- Frames an air circuit breaker that shows through a cabinet door, and covers the door's raw cutout.
- Datum: x and z from the breaker's middle, y forward from the door's face.
- Door cutout: 336 wide, 312 high. Pilot holes for 4.2 mm tapping screws at (±172, ±152).
- The breaker shows two faces, both 317 wide: one from z -86.5 to 144.5, the other from -146.5 to -107.5. They stand at y 1.
- The upper face can be racked out to y 51. The door must still open then. Its hinge axis is at x -379, y -6.
- A self-adhesive rubber lip seal on the rear closes the gaps at the sides.
- Flame-retardant, indoor, looked at daily.
- 400 a year.

What decides the window is the door's swing past a racked-out breaker. The breaker's far front corner lies 537.5 mm across and 57 mm ahead of the hinge axis, so 540.5 mm from it. The window's far edge must swing outside that. At 328 mm wide it passes at 543 mm, with 2.5 mm to spare; a 320 mm window would pass at 539 and strike.

Two windows follow the two faces with 2 mm above and below. The 17 mm bridge between them stiffens the frame.

Outside, 360 x 320 mm laps the cutout by 12 mm at the sides and 4 mm at top and bottom. The screw heads sink into 9 mm counterbores, 2 mm deep.

At 400 a year a mould of this size isn't worth its price. The bezel is routed from 4 mm flame-retardant ABS sheet, with a 1 mm chamfer round its outer edge.

CAD program (build123d, mm):

```python
"""Breaker bezel. Its windows are wide enough to swing past a breaker that is racked out.
It lies on the door's face at z = 0: y here is the brief's z (up), and z here is the brief's y (forward)."""

import math
from build123d import *

SMALL_HOLE = 4.5
BEZEL_W = 360
BEZEL_H = 320
BEZEL_T = 4
BEZEL_WINDOW = 328
BEZEL_CHAMFER = 1
BEZEL_COUNTERBORE = 9
BREAKER_WINDOW, RACKING_WINDOW = (-88, 146), (-148, -106)
BEZEL_SCREWS = [(x, z) for x in (-172, 172) for z in (-152, 152)]
ADD, CUT = Mode.ADD, Mode.SUBTRACT
WAYS = {"X": (1, 0, 0), "Y": (0, 1, 0), "Z": (0, 0, 1)}


def plane(axis, at):
    return {"X": Plane.YZ.offset(at), "Y": Plane.XZ.offset(-at), "Z": Plane.XY.offset(at)}[axis]


def prism(sketch, axis, start, end, mode=ADD, draft=0):
    """Extrudes a sketch along an axis; with draft it narrows toward the end."""
    way = Vector(WAYS[axis]) * math.copysign(1, end - start)
    faces = [face if face.normal_at().dot(way) > 0 else -face for face in (plane(axis, start) * sketch).faces()]
    extrude(faces, amount=abs(end - start), dir=way, taper=draft, mode=mode)


def pattern(sketch, points):
    return Sketch([Pos(*point) * sketch.face() for point in points])


def circles(d, points=((0, 0),)):
    with BuildSketch() as sketch:
        Circle(d / 2)
    return pattern(sketch, points)


def rectangles(w, h, points=((0, 0),), r=0):
    with BuildSketch() as sketch:
        RectangleRounded(w, h, r) if r else Rectangle(w, h)
    return pattern(sketch, points)


def holes(d, points, axis, start, end):
    prism(circles(d, points), axis, start, end, CUT)


with BuildPart() as bezel:
    prism(rectangles(BEZEL_W, BEZEL_H, r=3), "Z", 0, BEZEL_T)
    chamfer(bezel.edges().group_by(Axis.Z)[-1], BEZEL_CHAMFER)
    for low, high in (BREAKER_WINDOW, RACKING_WINDOW):
        prism(rectangles(BEZEL_WINDOW, high - low + 1, [(0, (low + high) / 2)], r=3.5), "Z", 0, BEZEL_T, CUT)
    holes(SMALL_HOLE, BEZEL_SCREWS, "Z", 0, BEZEL_T)
    holes(BEZEL_COUNTERBORE, BEZEL_SCREWS, "Z", BEZEL_T / 2, BEZEL_T)

result = bezel.part
```
